The bottom half of an 11 kg instrument's case holds mains parts and is wiped with ethanol; in mm from the footprint's middle and the table, it stands on four 4 mm feet at (±180,-150) and (±195,195) and meets the 500 x 460 upper half at z 69, whose screw bosses end at z 131 over (±140,-190) and z 184 over (±221,150). It carries a chassis at z 14.5, held at x ±190, y -141, -20 and 190, at (5,-141) and (95,200), whose rear sockets stay free over 384 mm from z 19 up. Air enters at (100,-60) through a 2 mm grid and a 3 mm filter pad of 81 x 61, a USB board at (-89,-203,56) takes its plug's push, a tag reader stands at (96,-203), and a 9.5 mm spill spout ends at z 24 over (-164,-105); 3,000 a year.

This part has to carry the chassis low down and still reach screw bosses as high as z 184. One injection moulding does both, and 3,000 a year pays for its mould. Flame-retardant PC-ABS suits the mains parts inside.

Walls and floor are 3 mm. The walls flare by 1.3° at the rear and 7° at the sides, so they leave the mould freely. Only the USB port, a closed hole of 15.6 x 8.2 mm through the front wall, lies across the draw and needs a slide. A lip 2.2 mm high, set in 1.7 mm, centres the upper half.

Four towers are cored from below to walls of about 2.6 mm, because solid posts would sink and cool slowly. Each leaves 3 mm of plastic between screw head and boss.

The floor steps up over the air inlet, so grid and pad lie inside its underside. Six slots of 8 x 52 mm pass the air. Round the spout a hollow tower rises to z 30. The spout ends inside it, so spills fall under the case. A web, 2.2 mm thick at its foot, ties the USB board's pedestal to the front wall against the plug's push.

The model, in build123d:

```python
"""Lower shell."""

from math import radians, tan
from build123d import *

SOLE = (242, -225, 228.5, 620, 2800, 30, 14)
SEAM = (250, -230, 230, 620, 2800, 30, 14)
WIDEST_Y = 230
WALL = 3
FOOT_H, SEAM_Z, LIP = 4, 69, 2.5
USB_X, USB_Z = -89, 61.5
TOWERS = [(x * s, y, z) for x, y, z in ((140, -190, 128), (221, 150, 181)) for s in (-1, 1)]
REAR_WINDOW = (195, 19, 99)  # half width, sill, head
AIR_AT, AIR, GRID_HOLES = (100, -60), (110, 70), [(-48, 0), (48, 0)]
DRAIN_AT, DRAIN_Z = (-164, -105), 27  # spills leave under the case
SHEET = 1.5
CHASSIS_Z = 16
CHASSIS_SCREWS = [(x, y) for x in (-190, 190) for y in (-141, -20, 190)] + [(5, -141), (95, 200)]
USB_BOARD_AT = (USB_X, -203, CHASSIS_Z + 40)
USB_HOLES = [(-14, 0), (14, 0)]
PEDESTAL_Z = 44
RFID_AT = (96, -204, 48)
PILOT = 2.4
CUT, KEEP = Mode.SUBTRACT, Mode.INTERSECT


def facing(at, z_dir, x_dir):
    return Plane(at, x_dir, z_dir).location


def spots(place, points):
    return [tuple((place * Pos(*p)).position)[:2] for p in points]


USB_SCREWS, GRID_SCREWS = spots(Pos(USB_BOARD_AT), USB_HOLES), spots(Pos(*AIR_AT), GRID_HOLES)


def plan(outline, inset=0):
    half, front, rear, bow, flank, r_front, r_rear = outline
    with BuildSketch() as sketch:
        with Locations((0, rear - inset - 300)):
            Rectangle(600, 600)
        with Locations((0, front + bow)):
            Circle(bow - inset, mode=KEEP)
        for side in (-1, 1):
            with Locations(Location((side * (half - flank), WIDEST_Y), 90)):
                Circle(flank - inset, mode=KEEP)
        fillet(sketch.vertices().sort_by(Axis.Y)[:2], r_front - inset)
        fillet(sketch.vertices().sort_by(Axis.Y)[-2:], max(r_rear - inset, 2))
    return sketch.face()


def rect(x0, x1, y0, y1, r=0):
    with BuildSketch() as sketch:
        with Locations(((x0 + x1) / 2, (y0 + y1) / 2)):
            RectangleRounded(x1 - x0, y1 - y0, r) if r else Rectangle(x1 - x0, y1 - y0)
    return sketch.face()


def patch(at, w, h, r=0):
    return rect(at[0] - w / 2, at[0] + w / 2, at[1] - h / 2, at[1] + h / 2, r)


def prism(face, z0, z1, draft=0):
    """The face, extruded from z0 to z1; it narrows toward z1."""
    face, way = face if face.normal_at().Z > 0 else -face, (0, 0, abs(z1 - z0))
    solid = Solid.extrude_taper(face, way, draft) if draft else Solid.extrude(face, way)
    return Pos(0, 0, z0) * (solid if z1 > z0 else solid.mirror(Plane.XY))


def pins(points, d, z0, z1, draft=0):
    """Round bosses or holes, d across at z0; they narrow toward z1."""
    h, planes = abs(z1 - z0), [Plane((x, y, z0), (1, 0, 0), (0, 0, z1 - z0)) for x, y in points]
    return [Solid.make_cone(d / 2, d / 2 - h * tan(radians(draft)), h, p) if draft else Solid.make_cylinder(d / 2, h, p) for p in planes]


def pin(d, z0, z1, draft=0, at=(0, 0)):
    return pins([at], d, z0, z1, draft)[0]


def rear_window(z):
    return prism(rect(-REAR_WINDOW[0], REAR_WINDOW[0], 218, 240), SEAM_Z + (3 if z < SEAM_Z else -3), z, 3)


def tub(depth, top=SEAM_Z):
    """The lower shell's form at a depth under its skin."""
    with BuildPart() as part:
        loft([Pos(0, 0, FOOT_H + depth) * plan(SOLE, depth), Pos(0, 0, top) * plan(SEAM, depth)], ruled=True)
        fillet(part.edges().group_by(Axis.Z)[0], 6 - depth)
        add(prism(patch(AIR_AT, AIR[0] + 2 * depth, AIR[1] + 2 * depth, 4 + depth), 0, FOOT_H + 2 + depth, 2), mode=CUT)
        add(prism(patch(AIR_AT, AIR[0] - 28 + 2 * depth, AIR[1] - 8 + 2 * depth, 3 + depth), 0, FOOT_H + 5 + depth, 2), mode=CUT)
    return part.part


def towers(depth):
    """For the case's screws and the drain, and a pedestal for the USB board; all are cored from below."""
    root, pedestal = FOOT_H + depth / 2 - 0.5, patch(USB_BOARD_AT, 32 + 2 * depth, 5 + 2 * depth, 2 + depth)
    hollows = [(12, *tower) for tower in TOWERS] + [(14, *DRAIN_AT, DRAIN_Z)]
    return [pin(d + 1.7 * depth, z + depth, root, -1.5, (x, y)) for d, x, y, z in hollows] + [prism(pedestal, PEDESTAL_Z + depth, root, -1.5)]


def usb_port(reach=240):
    """Passes a USB-A socket."""
    return facing((USB_X, 0, USB_Z), (0, 1, 0), (1, 0, 0)) * prism(patch((0, 0), 15.6, 8.2, 1), -reach, -215)


floor = FOOT_H + WALL
with BuildPart() as part:
    add(tub(0))
    add(prism(plan(SEAM, 1.7), SEAM_Z, SEAM_Z + LIP - 0.3))
    add(tub(WALL, SEAM_Z + LIP), mode=CUT)
    add(towers(WALL))
    add(towers(0), mode=CUT)
    add([pin(4.6, z, z + WALL, at=(x, y)) for x, y, z in TOWERS] + [pin(13, DRAIN_Z, DRAIN_Z + WALL, at=DRAIN_AT)], mode=CUT)
    add(pins(CHASSIS_SCREWS, 6.5, floor - 1, CHASSIS_Z - SHEET, 1) + pins(GRID_SCREWS, 6.5, floor, floor + 9.2, 1) + pins(USB_SCREWS, 7.2, PEDESTAL_Z + 2, USB_BOARD_AT[2], 1))
    add(pins(CHASSIS_SCREWS, PILOT, floor - 1, CHASSIS_Z) + pins(GRID_SCREWS, PILOT, FOOT_H, floor + 7.4) + pins(USB_SCREWS, PILOT, PEDESTAL_Z + 2, USB_BOARD_AT[2]), mode=CUT)
    add(prism(rect(USB_X - 1.1, USB_X + 1.1, SEAM[1], USB_BOARD_AT[1] - 4), floor - 1, PEDESTAL_Z + 2, 0.5) & tub(1))  # takes the plug's push
    add([prism(patch((AIR_AT[0] + 12 * k, AIR_AT[1]), 8, 52, 2), floor, floor + 6) for k in (-2.5, -1.5, -0.5, 0.5, 1.5, 2.5)], mode=CUT)
    add(prism(patch(RFID_AT, 44, 2.6), floor - 1, RFID_AT[2] + 14, 0.5))  # carries the tag reader
    add([rear_window(REAR_WINDOW[1]), usb_port()], mode=CUT)

result = part.part
```
